A heavy transporter's backbone is a welded box girder. This piece is one of its side walls, from a splice near the middle out to the vehicle's end.

Lengths count from the vehicle's middle, heights from the box's mid-height.

- Butts against the middle wall, a 15 mm plate, at 1,300; meets the end plate at 2,770.
- Fits between top and bottom flanges whose inner faces lie at +182.5 and -182.5. Its outer face is flush with their edges.
- Cross plates 20 mm thick join it at 1,745 and 2,510.
- Between them the slewing ring's seat, a level 30 mm plate, is welded to its outer face, at heights from 73.5 to 103.5 in the built vehicle.
- A way for lines, 200 x 100 mm, is kept open through it at 2,100, at mid-height.
- Carries 210 kN of shear between 1,300 and 1,745, and its share of 375 kN m in the box at 1,300.
- The flange seams can be reached only from outside the box; the splice from both faces.
- Outdoors; the box must not hold water.
- One piece must serve both sides and both ends.
- 80 a year.

The wall is a flat S355 plate, 1,470 x 365 x 15 mm, cut by laser and then bevelled. Shear is 210 kN / (365 x 15) = 38 MPa on the full section.

Both long edges are bevelled 45 degrees from the outer face down to a 3 mm land. The welder can then fill 12 of the 15 mm without getting inside the box. The wall butts against the flanges without a gap, so the land can't be counted as fused; on 12 mm the seam carries at most 210 kN / (365 x 12) = 48 MPa of shear, which is little for S355. The splice end is bevelled 30 degrees from both faces, again to a 3 mm land, because that joint is made while both faces are open. The end toward the end plate stays square.

A 200 x 100 mm slot lies at mid-height at 2,100. Rain can enter there, so a 20 mm radius notch in the edge below lets it out along the bottom flange. The upper edge has the same notch: to serve both sides and both ends, the piece is turned over in half of its places, so either edge may lie below.

CAD program (OpenSCAD, mm):

```openscad
// Spine end web.

$fn = 96;

DECK_L = 5600;
STEER_X = 2100;
END_T = 30;
HALF_L = DECK_L / 2 - END_T;
SPINE_H = 425;
FLANGE_T = 30;
SPINE_WEB_T = 15;
WEB_SPLICE_X = 1300;
WELD_LAND = 3;
WELD_ANGLE = 30;
SEAM_ANGLE = 45;  // the bevel of a box's long seam, which is welded from outside
SPINE_DRAIN_R = 20;
SPINE_WAY = [200, 100];

y = SPINE_WEB_T / 2;
land = WELD_LAND / 2;
half = SPINE_H / 2 - FLANGE_T;
back = (y - land) * tan(WELD_ANGLE);
seam = (SPINE_WEB_T - WELD_LAND) * tan(SEAM_ANGLE);
eps = 1;

// The web in plan, bevelled on both sides at the splice and square at the end
module plate() {
    linear_extrude(2 * half, center = true)
        polygon([
            [WEB_SPLICE_X + back, y],
            [WEB_SPLICE_X, land],
            [WEB_SPLICE_X, -land],
            [WEB_SPLICE_X + back, -y],
            [HALF_L, -y],
            [HALF_L, y]
        ]);
}

// The bevel along the upper long edge
module seam_bevel() {
    rise = eps * tan(SEAM_ANGLE);
    rotate([90, 0, 90])
        linear_extrude(HALF_L + eps)
            polygon([
                [WELD_LAND - y - eps, half + rise],
                [y + eps, half + rise],
                [y + eps, half - seam - rise]
            ]);
}

module slot(size) {
    hull()
        for (side = [-1, 1])
            translate([side * (size[0] - size[1]) / 2, 0])
                circle(d = size[1]);
}

// The way through the web, with a drain at each flange
module openings() {
    translate([STEER_X, 0, 0])
        rotate([90, 0, 0])
            linear_extrude(2 * SPINE_WEB_T, center = true) {
                slot(SPINE_WAY);
                for (edge = [half, -half])
                    translate([0, edge])
                        circle(SPINE_DRAIN_R);
            }
}

difference() {
    plate();
    seam_bevel();
    mirror([0, 0, 1]) seam_bevel();
    openings();
}
```
